A drone's flight electronics stand on its frame plate and need a dry, vented hood, which also carries the satellite antenna. Datum: middle of the four motors at ground level; x forward, z up, mm.

- Frame plate: top at z 278, M3 threads at (146, ±82) and (208, ±82). A 3 mm foam gasket seals best at 2 mm. The hood must also shut in the plate's hatch, x 136 to 227 and y ±43, and its lead grommets, 8.4 mm wide, at (137, ±67.6) and (214, 67.6).
- Inside: a tray with plan (222, ±46), (203, ±69), (141, ±69) at z 290; modules on it reach z 304.
- Antenna: disc of 62 mm, underside z 326, centre (162, 0), screw holes at ±18, ±18; 45 g. Its 2 mm lead enters at (144, 53).
- A barometer inside needs outside air, but no water; a 12 mm membrane is available.
- The outer canopy's underside comes down to z 308 at (222, ±73).
- Behind the hood stands the spray tank, which lifts straight out. Its front is at x 127, from z 286 up past the antenna.
- Radio must pass.

Yearly need: 1,000.

Radio has to pass and the air is damp, so the hood is plastic: injection-moulded ASA with a 1.6 mm wall. It is open below and drafted 1°.

A flange, 5 mm wide and 2 mm thick, carries the gasket. Under each screw a 7 mm post stands 2 mm below the flange and lands on the plate. The screws can then be tightened fully, and the foam still stays at 2 mm.

The roof's outside is at z 308.5, which leaves 2.9 mm over the tallest module. At the front corners the canopy comes that low too, so those corners are cut off at a slant.

Four 6.4 mm posts rise 17.5 mm from the roof to the antenna and take tapping screws. The lead enters by a 6 mm hole, thickened to 2 mm for a grommet. The membrane covers a 4 mm hole at (166, 0), in the shelter of the antenna.

The model, in FreeCAD:

```python
"""Controller cover. Stands over the hatch and the avionics on a gasket; a membrane in its roof lets the barometer breathe.

Four posts hold the satellite antenna up under the canopy's roof, where a full tank masks only the low sky astern."""

import math
import FreeCAD as App
import Part
from FreeCAD import Vector

ARM_Z = 256
WALL = 2
DRAFT = 1
CORE_DRAFT = 0.6
M3_CLEAR = 3.4
TAPPING_HOLE = 2.4
PLATE, FRAME_GAP = 2, 40
DECK_Z = ARM_Z + FRAME_GAP / 2
TOP_Z = DECK_Z + PLATE
LINER_GAP = 2
CASE_WALL = 1.6
CASE_RIM = 5
HOOD_PLAN, HOOD_TOP, HOOD_SCREWS, VENT_AT = [(231, 52), (220, 72), (132, 72)], 308.5, [(146, 82), (208, 82)], (166, 0)
PATCH_X = 162
PATCH_Z = 326
PATCH_HOLE = (144, 53)
PATCH_SCREWS = [(PATCH_X + x, y) for x in (-18, 18) for y in (-18, 18)]


def tan(degrees):
    return math.tan(math.radians(degrees))


def both_sides(half):
    """A whole outline from its left half."""
    return [*half, *[(x, -y) for x, y in reversed(half)]]


def pairs(points):
    return [(x, side * y) for x, y in points for side in (-1, 1)]


def rod(d, z0, z1, at=(0, 0), draft=0):
    """A round boss or hole from z0 to z1; with draft it narrows toward z1."""
    height = abs(z1 - z0)
    base, axis = Vector(at[0], at[1], z0), Vector(0, 0, z1 - z0)
    if draft:
        return Part.makeCone(d / 2, d / 2 - height * tan(draft), height, base, axis)
    return Part.makeCylinder(d / 2, height, base, axis)


def facet(body, point, normal, inset=0):
    """Cuts away what lies outside a plane."""
    normal = Vector(*normal).normalize()
    return body.cut(Part.makeCylinder(60, 60, Vector(*point) - normal * inset, normal))


def facet_pair(body, point, normal, inset=0):
    for side in (1, -1):
        body = facet(body, (point[0], side * point[1], point[2]), (normal[0], side * normal[1], normal[2]), inset)
    return body


COAX_HOLE_D = 6
CASE_R, CASE_FILLET, HOOD_Z = 2, CASE_WALL / 2, TOP_Z + LINER_GAP


def case_outline(plan, out, z):
    """A counterclockwise plan grown by out, with round corners, at height z."""
    points = [Vector(x, y, z) for x, y in plan]
    normals = []
    for a, b in zip(points, points[1:] + points[:1]):
        normals.append(Vector(b.y - a.y, a.x - b.x, 0).normalize())
    r = CASE_R + out
    corners = []
    for i, point in enumerate(points):
        before, after = normals[i - 1], normals[i]
        centre = point - (before + after) * (CASE_R / (1 + before.dot(after)))
        middle = (before + after).normalize()
        corners.append((centre + before * r, centre + middle * r, centre + after * r))
    edges = []
    for corner, following in zip(corners, corners[1:] + corners[:1]):
        edges.append(Part.Arc(*corner).toShape())
        edges.append(Part.LineSegment(corner[2], following[0]).toShape())
    return Part.Wire(edges)


def hood_body(inset=0):
    plan, out, top = both_sides(HOOD_PLAN), CASE_WALL - inset, HOOD_TOP - inset
    lower = case_outline(plan, out, HOOD_Z)
    upper = case_outline(plan, out - (top - HOOD_Z) * tan(DRAFT), top)
    body = Part.makeLoft([lower, upper], True, True)
    body = facet_pair(body, (222, 73, HOOD_TOP - 12), (0.55, 0.55, 0.63), inset)  # clears the canopy
    return body.makeFillet(CASE_FILLET + CASE_WALL - inset, [e for e in body.Edges if e.BoundBox.ZMin > HOOD_Z + 1])


rim = Part.Face(case_outline(both_sides(HOOD_PLAN), CASE_RIM, HOOD_Z)).extrude(Vector(0, 0, WALL))
cover = hood_body().fuse(rim).removeSplitter()

# the hood's foot is the inner boundary of the rim's top face
rim_top = [f for f in cover.Faces if abs(f.BoundBox.ZMin - HOOD_Z - WALL) < 0.01 and f.BoundBox.ZLength < 0.01][0]
foot = [e for w in rim_top.Wires if not w.isSame(rim_top.OuterWire) for e in w.Edges]
cover = cover.makeFillet(CASE_FILLET, foot)

for x, y in pairs(HOOD_SCREWS):
    side = math.copysign(1, y)
    root = y - side * 6  # inside the rim
    right, left = Vector(x + 4, y, HOOD_Z), Vector(x - 4, y, HOOD_Z)
    end = Part.Arc(right, Vector(x, y + side * 4, HOOD_Z), left).toShape()
    sides = Part.makePolygon([left, Vector(x - 4, root, HOOD_Z), Vector(x + 4, root, HOOD_Z), right])
    ear = Part.Face(Part.Wire([end, *sides.Edges])).extrude(Vector(0, 0, WALL))
    cover = cover.fuse(ear).removeSplitter()
    cover = cover.fuse(rod(7, TOP_Z, HOOD_Z, (x, y))).removeSplitter()
    cover = cover.cut(rod(M3_CLEAR, TOP_Z, HOOD_Z + WALL, (x, y)))

for at in PATCH_SCREWS:
    cover = cover.fuse(rod(6.4, HOOD_TOP - CASE_WALL / 2, PATCH_Z, at, CORE_DRAFT)).removeSplitter()
    foot = [e for e in cover.Edges if e.CenterOfMass.distanceToPoint(Vector(*at, HOOD_TOP)) < 0.01]
    cover = cover.makeFillet(CASE_FILLET, foot)
    cover = cover.cut(rod(TAPPING_HOLE, PATCH_Z, HOOD_TOP + 2, at, 0.5))

cover = cover.fuse(rod(COAX_HOLE_D + 5, HOOD_TOP, HOOD_TOP + PLATE - CASE_WALL, PATCH_HOLE)).removeSplitter()
cover = cover.cut(rod(COAX_HOLE_D, HOOD_TOP - CASE_WALL, HOOD_TOP + 1, PATCH_HOLE))
cover = cover.cut(hood_body(CASE_WALL))
cover = cover.cut(rod(4, HOOD_TOP - CASE_WALL, HOOD_TOP, VENT_AT))

result = cover.removeSplitter()
Part.show(result)
```
